Inside the hollow beam of a welding positioner, a motor's power and encoder leads are joined by plugs, so that the moving half can be changed alone. Design the support for the two fixed sockets.

- It stands across a steel cable tray, 56 mm wide inside, with walls 37 mm high.
- Two sockets with M20 x 1.5 threads: power, 26 mm across flats with a 28 mm plug; encoder, 24 across flats with a 22 mm plug.
- A hand reaches the plugs through a window in the beam's side, which is open from 41 to 152 mm above the tray's floor.
- Load: 100 N along the plugs when they are pulled.
- There is no room for a second hand or a spanner behind.
- Two per machine, 120 a year.

With no access behind, the sockets must screw straight into the support. A 6 mm plate of S235 gives their threads four turns. It is cut by laser, tapped, and welded upright to the tray's floor, so there are no screws to reach later.

The sockets stand one above the other, because the tray is too narrow for two plugs side by side with finger room. Their centres are 47 and 79 mm above the floor, both in view of the window. The 32 mm pitch leaves 7 mm between the plugs.

The plate is 40 wide, 10 mm of steel on each side of a thread, and passes between the tray's walls. It is 100 high, with its top corners rounded to 8 for the hand. Pulling the upper plug bends it most at the floor: 100 × 79 / (40 × 6² / 6) = 33 MPa.

CAD program (CadQuery, mm):

```python
"""Motor junction, drawn lying flat: y is the height above the tray's floor."""

import cadquery as cq


def grid(xs, ys):
    return [(x, y) for x in xs for y in ys]


JUNCTION_W = 40
JUNCTION_T = 6
JUNCTION_EDGE = 21
MOTOR_JUNCTION = grid((0,), (47, 79))
SOCKET_THREAD = 20
thread = SOCKET_THREAD
sockets = MOTOR_JUNCTION

result = (
    cq.Workplane("XY")
    .box(JUNCTION_W, sockets[-1][1] + JUNCTION_EDGE, JUNCTION_T, centered=(True, False, False))
    .edges("|Z and >Y")
    .fillet(8)
    .cut(cq.Workplane("XY").pushPoints(sockets).circle(thread / 2).extrude(JUNCTION_T))
)
```
